Design the small shaft that brings drive into a robot's wrist, from a belt pulley to a mitre gear. 800 a year.

Measure along it from the wrist centre. The mitre gear has an 8 mm bore and sits from 8 to 22 mm, with its M4 set screw at 18 mm. Two 8 × 19 × 6 ball bearings follow, at 22 to 28 and 36 to 42 mm. A lip seal for a 10 mm shaft lies from 43 to 50 mm and keeps gear grease off the belt. The pulley has an 8 mm bore, is 18 mm long and starts at 50.5 mm; it too has an M4 set screw, and its belt runs 12 mm from its inner end. Peak torque is about 0.6 N m, and the belt pulls sideways with about 100 N. Speed reaches 5,000 rpm, in both directions.

Stress is low. At the step beside the outer bearing, 100 N at 20.5 mm bends the 8 mm shaft with 41 MPa, and 0.6 N m adds about 6 MPa of shear. What needs care is the seal: at 5,000 rpm its lip rubs at 2.6 m/s. C45 turns well and can be hardened locally, so only the seal's track is hardened, then ground together with the journal.

That track is a 10 mm collar from 42 to 50.5 mm. Its ends also locate the outer bearing and the pulley, so no rings or spacers are needed. From 8 to 42 mm the shaft is one journal of 8.009 mm, a light press in both bearings, and the gear goes on its end. The pulley's end is 8 mm.

Flats 0.5 mm deep under gear and pulley give the set screws a square seat. Burrs they raise stay below the round, so both parts still pull off.

CAD program (FreeCAD, mm):

```python
"""Cross shaft."""

import FreeCAD as App
import Part
from FreeCAD import Vector

FLAT = 0.5  # depth of the flat under a set screw

BEARING_WIDTH = 10  # 6812
JOURNAL = 8.009  # m5
PULLEY = {"hub": 6, "flange": 1, "width": 10}  # stock pulleys with two flanges; the hub's end is z = 0
TRACK = PULLEY["hub"] + PULLEY["flange"] + PULLEY["width"] / 2
PULLEY_LENGTH = TRACK + PULLEY["width"] / 2 + PULLEY["flange"]
FORE_SIDE = 54
CHEEK_SEAT_DEPTH = 14
BEVEL = {"toe": 8, "back": 22}  # stock mitre gears
SHAFT = {"d": 8, "collar": 10}
CROSS_SEAL = (SHAFT["collar"], 22, 7)  # its track is hardened and plunge-ground to DIN 3760
TRUNNION_END = FORE_SIDE - CHEEK_SEAT_DEPTH + BEARING_WIDTH
TRUNNION_SEAL = TRUNNION_END - CROSS_SEAL[2]
TRUNNION_BEARING = TRUNNION_SEAL - 1
PULLEY_OUT = 14.5  # from a cover's seat to the outer end of a pulley


def bevel_shaft(bearing, collar, end, lead=0.3):
    """The bevel's flat, the two bearings, a collar, and the flat of the far end."""
    toe = BEVEL["toe"]
    r_journal, r_collar, r = JOURNAL / 2, SHAFT["collar"] / 2, SHAFT["d"] / 2

    # half section as (radius, z), with a chamfer on every open edge
    profile = [
        (0, toe),
        (r_journal - lead, toe),
        (r_journal, toe + lead),
        (r_journal, bearing),
        (r_collar - lead, bearing),
        (r_collar, bearing + lead),
        (r_collar, collar - lead),
        (r_collar - lead, collar),
        (r, collar),
        (r, end - lead),
        (r - lead, end),
        (0, end),
        (0, toe),
    ]
    section = Part.Face(Part.makePolygon([Vector(x, 0, z) for x, z in profile]))
    shaft = section.revolve(Vector(0, 0, 0), Vector(0, 0, 1), 360)

    d = SHAFT["d"]
    for z0, z1 in ((toe, BEVEL["back"] - 1), (collar + 1, end)):
        shaft = shaft.cut(Part.makeBox(d / 2 + FLAT, 2 * d, z1 - z0, Vector(d / 2 - FLAT, -d, z0)))
    return shaft


result = bevel_shaft(TRUNNION_BEARING, FORE_SIDE + PULLEY_OUT - PULLEY_LENGTH, FORE_SIDE + PULLEY_OUT)
Part.show(result)
```
